- Carries a flameproof microphone on top of a small stand on a robot's deck.
- Datum: middle of the stand's top face, x across, y along the microphone.
- Stand: top 86 (x) × 36 (y) mm, 8 thick, with two M4 threads at x = 12, y = ±10.
- Microphone: round, Ø44, 66 long, 420 g; its axis runs along y at x = 47, 25 mm above the stand. It has one M4 thread, 9 deep, in its flank, facing the stand's middle at y = 0.
- The microphone must come off sideways without moving its neighbours.
- Jolts of 5 g; rain and sun.
- 60 a year.

The microphone hangs just past the stand's edge and has a single thread, so something must stop it from turning and rocking. A saddle does: a hollow of 44.06 mm diameter, as deep as the stand's 36 mm, against which one M4 screw from behind pulls the flank. The saddle stops 8 mm short of the microphone's axis, so the microphone leaves sideways once that screw is out.

At 5 g the load is only 21 N. The block's size follows from the screws instead. From its back face at x = 2 to the saddle there are 23 mm, so an M4 × 30 gets 7 mm of thread. The two holding screws go down at x = 12, either side of it. The block is 42 mm high; a 12 mm counterbore leaves 30 mm under their heads, which suits M4 × 35.

It is milled from a 6061 block with the saddle upright, so one cutter makes hollow and outline, then anodised.

CAD program (FreeCAD, mm):

```python
"""Microphone holder. z = 0 is the stand's foot, 112 mm below the middle of its top face."""

import FreeCAD as App
import Part
from FreeCAD import Vector

CLEARANCE = {2.5: 2.9, 3: 3.4, 4: 4.5, 5: 5.5, 6: 6.6, 8: 9}
COUNTERBORE = {3: 6.5, 4: 8, 5: 10, 6: 11, 8: 15}
GLUE = 0.06
X = Vector(1, 0, 0)
Y = Vector(0, 1, 0)
Z = Vector(0, 0, 1)


def clearance(size, depth, place, way):
    return Part.makeCylinder(CLEARANCE[size] / 2, depth, place, way)


def counterbored(size, depth, sink, place):
    bore = clearance(size, depth, place, -Z)
    return bore.fuse(Part.makeCylinder(COUNTERBORE[size] / 2, sink, place, -Z))


STAND_HIGH, STAND_DEEP = 112, 36
MICROPHONE_AT, MICROPHONE_D = Vector(47, 0, 137), 44
HOLDER_SCREWS = [(12, -10), (12, 10)]

x, z = MICROPHONE_AT.x, MICROPHONE_AT.z
height = 2 * (z - STAND_HIGH) - 8

holder = Part.makeBox(x - 8 - 2, STAND_DEEP, height, Vector(2, -STAND_DEEP / 2, STAND_HIGH))
cutters = [Part.makeCylinder(MICROPHONE_D / 2 + GLUE / 2, STAND_DEEP, Vector(x, -STAND_DEEP / 2, z), Y)]
cutters += [counterbored(4, height, 12, Vector(px, py, STAND_HIGH + height)) for px, py in HOLDER_SCREWS]
cutters.append(clearance(4, x - MICROPHONE_D / 2 - 1, Vector(2, 0, z), X))

result = holder.cut(cutters).removeSplitter()
Part.show(result)
```
